- Spaces a circuit board from an encoder's base, aims the board's light source and keeps dust off a glass disc.
- Datum: the base's rear face and the shaft axis, y up.
- Base: 40 mm across and 5 thick, on a wider face. Three screw pockets, 6 wide and 2.5 deep from its rear face, open through its edge at 30°, 150° and 270° from +x. Board: 42.6 across, its front face at 11.5. M2 screws through the board reach threads in the base at x = ±17.8.
- Light source: soldered to the board at y = −9.7. Its can is 4.7 across, with a 5.4 rim reaching 0.9 below the board.
- Turning parts: a disc 26 across up to 3.4, a flange 14 across up to 4.4, a hub 10 across up to 7, then a screw head 5.6 across up to 10.1.
- A header, 12 × 2.2, stands at (8.9, −14.8), tilted by 31°, over the full height.
- The cover round it narrows from 44.4 across at the base to 43.7 at the board.
- Electrically insulating; up to 85 °C. 6,000 a year.

Three jobs in one insulating piece suit a moulding; glass-filled PBT keeps its size at 85 °C.

A ring with a 1.4 mm wall closes the space between base and board. It is 43.4 mm across at the base and leans inward by 0.6°, which serves the mould and follows the narrowing cover. A skirt 3.5 mm deep reaches over the base's edge, with 0.3 mm of play, to bar dust's straight way in. The base's three screw pockets set its depth: they are 2.5 mm deep, so under a skirt of 1.5 mm each would leave an opening 6 mm wide and 1 mm high. At 3.5 mm the skirt reaches 1 mm past the pockets' floors and still ends 1.5 mm short of the face under the base.

Two 4.6 mm posts at x = ±17.8 stand on the base and carry the board at 11.5 mm. The screws run through them, so tightening loads the posts and not the ring. They clear the disc's edge by 2.5 mm.

The light source enters a 4.9 mm hole, which leaves 0.1 mm round its can and holds it upright over the tracks. This seat hangs from the ring on one rib and ends 6 mm above the base, clear of the disc; it also misses hub and header.

The part in build123d (millimetres):

```python
"""Emitter holder."""

import math
from build123d import *

CHIP_R = 9.7
HOLDER_D, HOLDER_H, HOLDER_SKIRT, HOLDER_WALL, HOLDER_BOSS = 43.4, 11.5, 3.5, 1.4, (17.8, 4.6)  # the skirt covers the base's screw pockets, 2.5 deep
LED_D = 4.7
LED_RIM = (5.4, 0.3)
LED_SINK = 0.9
LED_SEAT = (7.6, 5.5)
BOARD_HOLE = 2.2


def pair(point):
    return [(-point[0], point[1]), point]


def slope(run, angle):
    return run * math.tan(math.radians(angle))


HOLDER_HOLES = pair((HOLDER_BOSS[0], 0))


def outline(points, plane=Plane.XY):
    """A sketch through corners (u, v) or (u, v, corner radius)."""
    with BuildSketch(plane) as sketch:
        Polygon(*[p[:2] for p in points], align=None)
        for u, v, radius in (p for p in points if len(p) > 2):
            fillet(sketch.vertices().sort_by_distance((u, v, 0))[0], radius)
    return sketch.sketch


def half_section(points):
    """A sketch through corners (radius, z), to revolve about Z."""
    return outline(points, Plane.XZ)


def tapered(sketch, wide, narrow, angle):
    """The sketch at z = wide, shrinking by that draft on its way to z = narrow."""
    neutral, bodies = Plane((0, 0, wide), z_dir=(0, 0, narrow - wide)), []
    for face in sketch.faces():
        with BuildPart() as body:
            with BuildSketch(Plane.XY.offset(wide)):
                add(face)
            extrude(amount=narrow - wide)
            draft(body.faces() - body.faces().filter_by(Plane.XY), neutral, angle)
        bodies.append(body.part)
    return bodies


def core_pin(d, narrow, wide, angle):
    """A cored hole, d across at z = narrow."""
    with BuildPart() as pin:
        revolve(half_section([(0, narrow), (d / 2, narrow), (d / 2 + slope(abs(wide - narrow), angle), wide), (0, wide)]), Axis.Z)
    return pin.part


outer, inner, lean = HOLDER_D / 2, HOLDER_D / 2 - HOLDER_WALL, slope(HOLDER_H + HOLDER_SKIRT, 0.6)
with BuildSketch() as seat:
    with Locations((0, -CHIP_R)):
        Circle(LED_SEAT[0] / 2)
        Rectangle(HOLDER_WALL + 0.2, inner - CHIP_R + 0.4, align=(Align.CENTER, Align.MAX))
with BuildSketch() as bosses:
    with Locations(HOLDER_HOLES):
        Circle(HOLDER_BOSS[1] / 2)
    with Locations(pair((inner - 0.8, 0))):
        Rectangle(2.4, 3)
with BuildPart() as holder:
    revolve(half_section([(inner, -HOLDER_SKIRT), (outer, -HOLDER_SKIRT), (outer - lean, HOLDER_H), (inner - lean, HOLDER_H)]), Axis.Z)
    add(tapered(seat.sketch, HOLDER_H, HOLDER_H - LED_SEAT[1], 1))
    add(tapered(bosses.sketch, HOLDER_H, 0, 0.6))
    with Locations(HOLDER_HOLES):
        add(core_pin(BOARD_HOLE, 0, HOLDER_H, 0.5), mode=Mode.SUBTRACT)
    with Locations((0, -CHIP_R, HOLDER_H)):
        CounterBoreHole(LED_D / 2 + 0.1, LED_RIM[0] / 2 + 0.15, LED_SINK + 0.3)

result = holder.part
```
